The palm of a prosthetic hand needs a cover that also gives the fingers something to close on when they hold a thin handle, with up to 60 N. With x from the wrist's bending axis toward the fingers, y to the back of the hand and z to the thumb's side, M2.5 threads lie at x = 35.3, y = -13, z = ±20 and at x = 76.5, y = -17, z = ±13; the back cover meets it at y = -9, and the knuckle plate at x = 80 spans z = -41 to 41.5 and reaches y = -21. The thumb's mount stands out between x = 39 and 65 from z = 11 outward and swings a thumb there, the wrist's yoke enters at x below 32 within 24 mm of the middle and reaches y = -13, and a rubber strip of 10 by 58 mm, notched from its front edge round the two front screws, is to be bonded where handles lie; ten a year.

Fingers that close on a thin rod would reach past it before they pressed it against a flat palm. I therefore raise a ridge across the palm just behind the knuckles, 7 to 8 mm proud at its middle and 58 mm long. Its face slopes by 19° and is as large as the rubber strip. Two of the four screws go in through the ridge, so their posts carry the handle's force into the metal behind. The slope turns 60 N × sin 19° = 20 N of it toward the wrist, and the two screws keep the posts from sliding and tipping.

The rest is a skin of 1.6 mm that meets the knuckle plate's outline. Sintered nylon suits the mix of thin skin and solid ridge, and needs no tool for ten a year. The posts are 8 mm thick and keep 2 mm of nylon under the screw heads. Closed 5.2 mm bores for the heads would leave walls too thin to sinter, which takes about 0.8 mm: 0.3 mm to the ridge's front face, and 0.5 mm between the rear post at z = 20 and the thumb's opening. These three bores therefore run out through those walls as slots, from the heads' seats outward. The slots are 3.5 mm wide, which leaves about 0.8 mm or more beside them; at the bores' full width the rear post would taper to knife edges. A corner is left open from x = 38 to 69 for the thumb and its swing, which ends just short of the ridge, and a notch at the rear clears the yoke.

CAD program (CadQuery, mm):

```python
"""Hand palm shell."""

from math import cos, pi, radians, sin
import cadquery as cq

YOKE_OUT = 24
YOKE_X = (27, 32)
SHELL_T = 1.6
HAND_ROWS = [(27.5, -22, 19, -35, 36, 3.2), (45, -25.8, 22.5, -40, 41, 3.8), (62, -25, 23.5, -41, 42, 3.6), (79.9, -21, 22.5, -41, 41.5, 3.2)]
HAND_SEAM = -9
PALM_SCREWS = ((35.3, -20), (35.3, 20), (76.5, -13), (76.5, 13))
HEAD_SLOT = 3.5
DECK_Y = (-5, -1)
RIB_Y = -13
PLATE_LIP = (72, -17)
MOUNT_OUT = 9.1
PALM_PAD = (10, 58)
PALM_PAD_AT = (74.7, -30)
PALM_PAD_SLOPE = 19
THUMB_AT = (48, -26.4, 29)


def lifted(places, by):
    """The places moved outward from the palm, along -Y."""
    return [(x, y - by, z) for x, y, z in places]


def block(x, y, z):
    """A box between pairs of limits."""
    return cq.Workplane("XY").box(x[1] - x[0], y[1] - y[0], z[1] - z[0], centered=False).translate((x[0], y[0], z[0]))


def both(half):
    return -half, half


def holes(places, d, depth):
    """Cylinders that run inward, along +Y, from the places."""
    rod = cq.Solid.makeCylinder(d / 2, depth, cq.Vector(0, 0, 0), cq.Vector(0, 1, 0))
    return cq.Workplane("XY").pushPoints(places).eachpoint(lambda loc: rod.moved(loc))


def oval(x, y0, y1, z0, z1, n, wall=0):
    """A shell's outline across X; n is 2 for an ellipse, more for a fuller one."""
    def reach(a):
        return (abs(cos(a)) ** n + abs(sin(a)) ** n) ** (-1 / n)
    turns = [2 * pi * (k + 0.5) / 32 for k in range(32)]
    points = [cq.Vector(x, (y0 + y1) / 2 + ((y1 - y0) / 2 - wall) * reach(a) * cos(a),
                        (z0 + z1) / 2 + ((z1 - z0) / 2 - wall) * reach(a) * sin(a)) for a in turns]
    return cq.Wire.assembleEdges([cq.Edge.makeSpline(points, periodic=True, parameters=list(range(33)))])


def skin(rows, wall=0, past=(0, 0)):
    """A smooth solid through rows; with wall, the room inside, which runs beyond each end by past, or stops short of it where past is negative."""
    rows = [(rows[0][0] - past[0], *rows[0][1:]), *rows[1:-1], (rows[-1][0] + past[1], *rows[-1][1:])]
    return cq.Workplane(obj=cq.Solid.makeLoft([oval(*row, wall) for row in rows]))


screws = [(x, RIB_Y if x < PLATE_LIP[0] else PLATE_LIP[1], z) for x, z in PALM_SCREWS]

# the ridge against which the fingers close on a thin handle
slope = radians(PALM_PAD_SLOPE)
low, high = ((PALM_PAD_AT[0] + x * cos(slope), PALM_PAD_AT[1] + x * sin(slope)) for x in both(PALM_PAD[0] / 2))
ridge = (
    cq.Workplane("XY", origin=(0, 0, -PALM_PAD[1] / 2))
    .polyline([low, high, (high[0], HAND_SEAM), (low[0], HAND_SEAM)])
    .close()
    .extrude(PALM_PAD[1])
)

room = skin(HAND_ROWS, SHELL_T, (-SHELL_T, 0.2)).cut(holes(lifted(screws, 20), 8, 20))

shell = (
    skin(HAND_ROWS)
    .union(ridge)
    .cut(room)
    .cut(block((0, 100), (HAND_SEAM - 0.1, 60), both(60)))
    .cut(block((0, YOKE_X[1] + 0.2), (RIB_Y - 0.3, DECK_Y[1] + 3.3), both(YOKE_OUT + 0.3)))
    .cut(holes(lifted(screws, 25), 2.9, 26))
    .cut(holes(lifted(screws, 25), 5.2, 23))
)

# the thumb's opening
shell = shell.cut(
    block((THUMB_AT[0] - MOUNT_OUT - 0.5, THUMB_AT[0] + 21), (-40, 0), (THUMB_AT[2] - 21, 60)).edges("|Y").fillet(2)
)

# three heads' bores run out where their walls would be too thin to sinter
for x, y, z in lifted(screws[1:], 2):
    shell = shell.cut(block((x, x + 4), (y - 23, y), (z - HEAD_SLOT / 2, z + HEAD_SLOT / 2)))

result = shell
```
